The forearm shell of a small robot arm, between its roll joint and its wrist. Origin on the roll axis at the joint's output face, z toward the wrist.

- Rear: a 5 mm disc, 102 mm across, lies on the output. Six M4 screws at 23 mm radius (0°, 60° and so on), three 6 mm dowels at 28 mm (90°, 210°, 330°), and a 12 mm cable tube in the centre.
- Front: the wrist's round base, 78 mm across, begins at z = 88 mm. It has a 61 mm recess, 14.5 mm deep, with three 11 mm bosses for M3 screws at 27 mm radius (30°, 150°, 270°), and must not turn on the forearm.
- An M8 socket with a 10 mm body faces -x at z = 36 mm, seated from inside at x = -34.5 mm. A snap-in hatch, 22 x 26 x 2 mm, covers it flush; its catches grip at x = -36 mm.
- Loads: 38 N m of torque at peak, 9 N m of bending.
- The rear screws are tightened from the front.
- 100 a year.

One hundred a year, with a hatch seat and a socket bridge inside a closed shell, suits sintering in PA12. No mould is needed and the undercuts cost nothing.

The shell tapers smoothly from 103 mm at the joint to 78 mm at the wrist, with a 3.5 mm wall. Bending gives less than 1 MPa, so the wall is ample. Torque enters by the dowels: 38 N m on three of them is 452 N each, or 19 MPa in the 4 mm rear floor. Their holes are reamed after printing.

The front is open to 56 mm. The bosses for the wrist's screws stand between the rear screws as seen from the front, so a long key reaches all six. A spigot 5 mm long centres the wrist, and notches in it fit round the wrist's bosses and key it. The key sets its length, since the grip of the screws creeps away: 38 N m at 29 mm radius puts 434 N on each of the three notches, and on 2.35 x 5 mm that is 37 MPa, where sintered PA12 stands about 48. A spigot 3 mm long would bear 62 MPa.

At the hatch, a collar thickens the wall for the rebate and the catches. Behind it a bridge 2.5 mm thick holds the socket. Two notches let a blade lift the hatch.

The model, in CadQuery:

```python
"""Forearm."""

import cadquery as cq

FOREARM = 297
CLEAR = {4: 4.5}  # clearance holes
INSERT_LENGTH = {3: 6}
LEAD_IN = 0.4
LARGE_LENGTH = 54
LARGE_OUTPUT_R = 23
LARGE_DOWEL_D, LARGE_DOWEL_R = 6, 28
LARGE_TUBE_D = 14
SMALL_BODY_D = 78
OUTPUT_SCREWS = 6
NECK, WRIST_NECK = 96, 59  # axis to base
DISC_T = 5
SHELL = 3.5
LINK_FLOOR = 4
GROOVE = 0.6  # width and depth of the groove behind the front rim
DOME_SCREWS = (30, 150, 270)
WRIST_SCREW_R = 27
WRIST_ROOM_R = 30.5
FOREARM_LENGTH = FOREARM - NECK - LARGE_LENGTH - WRIST_NECK
FOREARM_ROWS = [(DISC_T, 51.5), (14, 51.3), (30, 49), (46, 44.5), (62, 40.5), (74, 39.2), (FOREARM_LENGTH - 4, 39)]  # z, radius

# service hatch on the -x side of the forearm
HATCH_Z = 36
HATCH_LENGTH, HATCH_WIDTH = 26, 22
HATCH_R = 4
HATCH_T = 2

# its two catches and the collar that they grip
CATCH_LEDGE = 1.5
CATCH_X = -36

# a notch beside each long edge, which reaches under the hatch
PRY_LENGTH, PRY_WIDTH = 6, 1.5
PRY_UNDER = 1
PRY_DEPTH = 3
PRY_COLLAR = 3.2

# M8, 4 pins, IEC 61076-2-104; under the hatch
TOOL_SOCKET_D = 10
TOOL_SOCKET_BRIDGE = 13.6
TOOL_SOCKET_SEAT = (-34.5, -37)

# centres the wrist on the forearm, and is keyed by its bosses; the torque on them sets its length
WRIST_SPIGOT_BORE = 56
WRIST_SPIGOT_LENGTH = 5
WRIST_SPIGOT_PLAY = 0.3
WRIST_SPIGOT_BOSS = 11

LINK_BORE = LARGE_TUBE_D + 0.3  # where a cable tube enters a link


def turned(points):
    """A turned piece, from its (radius, z) corners."""
    return cq.Workplane("XZ").polyline(points).close().revolve(360, (0, 0), (0, 1))


def wrist_holes(d, start, end):
    """Round holes at the wrist's screws, to be taken from a piece."""
    return (
        cq.Workplane("XY", origin=(0, 0, start))
        .polarArray(WRIST_SCREW_R, DOME_SCREWS[0], 360, len(DOME_SCREWS))
        .circle(d / 2)
        .extrude(end - start)
    )


def forearm_body(inset):
    return (
        cq.Workplane("XZ")
        .spline([(r - inset, z) for z, r in FOREARM_ROWS], tangents=[(0, 1), (0, 1)])
        .lineTo(0, FOREARM_ROWS[-1][0])
        .lineTo(0, FOREARM_ROWS[0][0])
        .close()
        .revolve(360, (0, 0), (0, 1))
    )


def hatch_prism(grow):
    """The hatch's outline through the forearm's wall."""
    return (
        cq.Workplane("YZ", origin=(CATCH_X, 0, HATCH_Z))
        .rect(HATCH_WIDTH + 2 * grow, HATCH_LENGTH + 2 * grow)
        .extrude(-20)
        .edges("|X")
        .fillet(HATCH_R + grow)
    )


def pry_notches():
    y = HATCH_WIDTH / 2 + 0.2 + (PRY_WIDTH - PRY_UNDER) / 2
    return (
        cq.Workplane("YZ", origin=(CATCH_X, 0, HATCH_Z))
        .pushPoints([(-y, 0), (y, 0)])
        .rect(PRY_WIDTH + PRY_UNDER, PRY_LENGTH)
        .extrude(-20)
        .edges("|X")
        .fillet(0.5)
        .cut(forearm_body(PRY_DEPTH))
    )


def wrist_spigot():
    r = WRIST_ROOM_R - WRIST_SPIGOT_PLAY / 2
    end = FOREARM_LENGTH + WRIST_SPIGOT_LENGTH
    spigot = turned([
        (WRIST_SPIGOT_BORE / 2, FOREARM_LENGTH),
        (r, FOREARM_LENGTH),
        (r, end - LEAD_IN),
        (r - LEAD_IN, end),
        (WRIST_SPIGOT_BORE / 2, end),
    ])
    return spigot.cut(wrist_holes(WRIST_SPIGOT_BOSS + WRIST_SPIGOT_PLAY, FOREARM_LENGTH, end))


floor, front, bore = DISC_T + LINK_FLOOR, FOREARM_ROWS[-1][0], WRIST_SPIGOT_BORE
inside, outside = TOOL_SOCKET_SEAT
rim_r = SMALL_BODY_D / 2

cavity = forearm_body(SHELL).cut(cq.Workplane("XY", origin=(0, 0, DISC_T)).circle(60).extrude(LINK_FLOOR))
forearm = forearm_body(0).cut(cavity)
forearm = forearm.cut(cq.Workplane("XY").circle(LINK_BORE / 2).extrude(floor))

rim = turned([
    (bore / 2, front),
    (rim_r - GROOVE, front),
    (rim_r - GROOVE, front + GROOVE),
    (rim_r, front + GROOVE),
    (rim_r, FOREARM_LENGTH - LEAD_IN),
    (rim_r - LEAD_IN, FOREARM_LENGTH),
    (bore / 2, FOREARM_LENGTH),
])
forearm = forearm.union(rim)

# bosses for the wrist's screws
bosses = (
    cq.Workplane("XY", origin=(0, 0, FOREARM_LENGTH))
    .polarArray(WRIST_SCREW_R + 2.5, DOME_SCREWS[0], 360, 3)
    .slot2D(5 + 9, 9)
    .extrude(-INSERT_LENGTH[3] - 4)
)
forearm = forearm.union(bosses).union(wrist_spigot())
forearm = forearm.cut(wrist_holes(4, FOREARM_LENGTH - INSERT_LENGTH[3] - 2, FOREARM_LENGTH))

output_holes = cq.Workplane("XY").polarArray(LARGE_OUTPUT_R, 0, 360, OUTPUT_SCREWS).circle(CLEAR[4] / 2).extrude(floor)
# a disc faces its hub
dowel_holes = cq.Workplane("XY").polarArray(LARGE_DOWEL_R, -30, 360, 3).circle(LARGE_DOWEL_D / 2).extrude(floor)
forearm = forearm.cut(output_holes).cut(dowel_holes)  # reamed

forearm = forearm.union(hatch_prism(PRY_COLLAR).intersect(forearm_body(SHELL - 1)))  # collar
forearm = forearm.cut(hatch_prism(0.2).cut(forearm_body(HATCH_T)))
forearm = forearm.cut(hatch_prism(-CATCH_LEDGE))
forearm = forearm.cut(pry_notches())

# bridge for the tool socket
bridge = (
    cq.Workplane("YZ", origin=(outside, 0, HATCH_Z))
    .rect(TOOL_SOCKET_BRIDGE, HATCH_LENGTH + PRY_COLLAR)
    .circle(TOOL_SOCKET_D / 2 + 0.15)
    .extrude(inside - outside)
)
forearm = forearm.union(bridge)

result = forearm
```
